On the flank of a robot's turning shoulder, just above its lowest joint, something small is wanted to carry markings; 2,000 a year. It lies on an upright milled land with two M4 threads, 8 mm deep and 18 mm apart on a level line, and from the rear thread the land reaches 16 mm back, 29 forward, 13.8 up and 21 down. It carries no load beyond a knock, gets some coolant mist, and may stand past the land's front and lower edges.

With no load to carry, the plate only has to stay flat and keep its coat. It is laser cut from 2 mm DC01, tumbled to take off the sharp edges, and powder coated.

The blank is 46 mm long. It is 34 mm high at the front and 24 mm at the rear, with a sloping lower edge and 2 mm corner radii. Two 4.5 mm holes, 18 mm apart and 8 mm below the top edge, take the M4 screws with enough play for a laser-cut part. There are no bends, so one cut makes the whole shape.

CAD program (build123d, mm):

```python
"""Mark plate. x runs to the robot's rear and y up; the rear thread is at (-54, 304), and the face at z = 2 lies on the land."""

import math
from typing import NamedTuple
from build123d import *

PX = (1, 0, 0)
PY = (0, 1, 0)
NY = (0, -1, 0)
PZ = (0, 0, 1)
PITCH = {2.5: 0.45, 3: 0.5, 4: 0.7, 5: 0.8, 6: 1, 8: 1.25, 10: 1.5, 12: 1, 15: 1, 16: 2, 25: 1.5, 36: 1.5}  # M12, M15, M25 and M36 are fine threads
TAP_DRILL = {3: 2.5, 4: 3.3, 5: 4.2, 6: 5, 8: 6.8, 10: 8.5, 12: 11, 16: 14, 25: 23.5}
CLEAR = {2.5: 2.9, 3: 3.4, 4: 4.5, 5: 5.5, 6: 6.6, 8: 9, 10: 11, 16: 18}
LEAD_IN = 0.5
DRILL_POINT = 140
BEND_K = 0.38
SLOT_PLAY = 1  # a dowel in a slot has so much room toward each end


def plane_at(at, out):
    """A plane that looks along out. Its first axis is Y if it looks along X, else X."""
    out = Vector(out).normalized()
    first = Vector(PY if abs(out.X) > 0.9 else PX)
    return Plane(Vector(at), first - out * first.dot(out), out)


def outline(points, r=0):
    """A closed wire through (x, y) or (x, y, corner radius)."""
    corners = []
    for before, p, after in zip([points[-1], *points], points, [*points[1:], points[0]]):
        here, radius = Vector(p[:2]), p[2] if len(p) > 2 else r
        a, b = (Vector(before[:2]) - here).normalized(), (Vector(after[:2]) - here).normalized()
        half = math.radians(a.get_angle(b)) / 2
        corners.append([here + a * (radius / math.tan(half)), here + (a + b).normalized() * (radius / math.sin(half) - radius), here + b * (radius / math.tan(half))] if radius else [here])
    edges = []
    for corner, following in zip(corners, [*corners[1:], corners[0]]):
        if len(corner) > 1:
            edges.append(Edge.make_three_point_arc(*corner))
        if (corner[-1] - following[0]).length > 1e-6:
            edges.append(Edge.make_line(corner[-1], following[0]))
    return Wire(edges)


def oblong(x0, x1, y0, y1, r=0):
    return [(x0, y0, r), (x1, y0, r), (x1, y1, r), (x0, y1, r)]


def stack(plane, sections, r=0, smooth=False):
    """A loft through (height, outline) on a plane; with r, all its edges are rounded."""
    solid = Solid.make_loft([plane.offset(h) * outline(points) for h, points in sections], not smooth)
    return solid.fillet(r, solid.edges()) if r else solid


def prism(plane, points, start, end):
    return Solid.extrude(plane.offset(start) * Face(outline(points)), plane.z_dir * (end - start))


def chamfered(profile):
    """A lathe profile of (r, z) or (r, z, chamfer), as plain points."""
    points = []
    for before, p, after in zip([profile[-1], *profile], profile, [*profile[1:], profile[0]]):
        here = Vector(p[:2])
        points += [tuple(here + (Vector(q[:2]) - here).normalized() * p[2])[:2] for q in (before, after)] if len(p) > 2 else [p]
    return points


def turned(profile, at=(0, 0, 0), out=PZ):
    """A profile of (r, z) or (r, z, chamfer), revolved about out."""
    return plane_at(at, out) * Solid.revolve(Plane.XZ * Face(outline(chamfered(profile))), 360, Axis.Z)


def tube(bore, d, z0, z1, edge=0):
    """The profile of a plain ring, or of a rod if bore is 0."""
    c = (edge,) if edge else ()
    return [(bore / 2, z0, *(c if bore else ())), (d / 2, z0, *c), (d / 2, z1, *c), (bore / 2, z1, *(c if bore else ()))]


def tap_drill(m, depth):
    """Diameter and full depth of the hole under a thread."""
    return TAP_DRILL[m], depth + 2 * PITCH[m]


def cutter(cut):
    """The room that a machined feature takes."""
    top, point = cut.over + 0.01, math.tan(math.radians(90 - DRILL_POINT / 2))
    if cut.kind in ("face", "pad"):
        w, h, r = cut.d or (2000, 2000, 0)
        return prism(plane_at(cut.at, cut.out), oblong(-w / 2, w / 2, -h / 2, h / 2, r), 0, cut.over)
    if cut.kind == "slot":
        run, r = Vector(cut.d[0]) - Vector(cut.at), cut.d[1]
        return prism(Plane(cut.at, run, cut.out), oblong(-r, run.length + r, -r, r, r), 0, cut.over)
    if cut.kind == "dowel slot":
        levels = [(z, cut.d[0] / 2 + flare) for z, flare in ((-cut.depth, 0), (-LEAD_IN, 0), (top, LEAD_IN + top))]
        return stack(Plane(cut.at, cut.d[1], cut.out), [(z, oblong(-r - SLOT_PLAY, r + SLOT_PLAY, -r, r, r)) for z, r in levels])
    if cut.kind in ("spigot", "groove"):
        return turned(tube(*cut.d, 0, top), cut.at, cut.out)
    r = cut.d / 2
    if cut.kind == "tap":
        d, deep = tap_drill(cut.d, cut.depth)
        side = [(r, top), (r, -cut.depth), (d / 2, -cut.depth), (d / 2, -deep), (0, -deep - d / 2 * point)]
    else:
        side = {**dict.fromkeys(("pocket", "bore", "thread"), [(r, top), (r, -cut.depth), (0, -cut.depth)]),
                "seat": [(r + LEAD_IN + top, top), (r, -LEAD_IN), (r, -cut.depth), (0, -cut.depth)],
                "hole": [(r, top), (r, -cut.depth), (0, -cut.depth - r * point)],
                "ream": [(r, top), (r, -cut.depth), (r - 0.1, -cut.depth), (r - 0.1, -cut.depth - 1), (0, -cut.depth - 1 - r * point)],
                "sink": [(r + top, top), (0, -r)]}[cut.kind]
    return turned([(0, top), *side], cut.at, cut.out)


def machine(cuts):
    """Takes a list of machined features from the piece that is being built."""
    for cut in cuts:
        if cut.kind in ("face", "pad", "slot", "spigot", "groove"):
            add(cutter(cut), mode=Mode.SUBTRACT)
    for kinds in (("pocket",), ("thread",), ("seat", "bore", "sink"), ("hole", "tap", "ream", "dowel slot")):
        if cutters := [cutter(cut) for cut in cuts if cut.kind in kinds]:
            add(cutters, mode=Mode.SUBTRACT)


class Sheet(NamedTuple):
    """A flat blank with holes (x, y, d), windows, and bends (x, angle) across it; a positive angle folds up."""
    t: float
    edge: object
    holes: tuple = ()
    windows: tuple = ()
    bends: tuple = ()
    radius: float = 0

    def blank(self):
        circle = lambda x, y, d: Pos(x, y) * Wire.make_circle(d / 2)
        rim = outline(self.edge) if isinstance(self.edge, list) else circle(0, 0, self.edge)
        return Face(rim, [circle(*h) for h in self.holes] + [outline(w) for w in self.windows])

    def zone(self, angle):
        return math.radians(abs(angle)) * (self.radius + BEND_K * self.t)

    def place(self, x):
        """Where the leg that holds x of the blank lies after bending."""
        place = Location()
        for line, angle in self.bends:
            if line < x:
                half, pivot = self.zone(angle) / 2, self.t + self.radius if angle > 0 else -self.radius
                place *= Pos(line - half, 0, pivot) * Rot(0, -angle, 0) * Pos(-line - half, 0, -pivot)
        return place


def fold(sheet):
    """Adds the blank, leg by leg and bend by bend, to the piece that is being built."""
    flat, start = Solid.extrude(sheet.blank(), (0, 0, sheet.t)), -1000
    for line, angle in [*sheet.bends, (1000, 0)]:
        end = line - sheet.zone(angle) / 2
        leg = (flat & prism(Plane.XY, oblong(start, end, -1000, 1000), -1, sheet.t + 1)) if sheet.bends else flat
        add(sheet.place(end) * leg)
        if angle:
            pivot = Axis((end, 0, sheet.t + sheet.radius if angle > 0 else -sheet.radius), NY if angle > 0 else PY)
            add([sheet.place(end) * Solid.revolve(f, abs(angle), pivot) for f in leg.faces().filter_by(Axis.X).group_by(Axis.X)[-1]])
        start = 2 * line - end


MARK_SCREWS = [(-72, 304), (-54, 304)]
MARK_PLATE = Sheet(2, [(-46, 312, 2), (-92, 312, 2), (-92, 278, 2), (-46, 288, 2)], [(*p, CLEAR[4]) for p in MARK_SCREWS])
sheet = MARK_PLATE
cuts = ()

with BuildPart() as piece:
    fold(sheet)
    machine(cuts)

result = piece.part
```
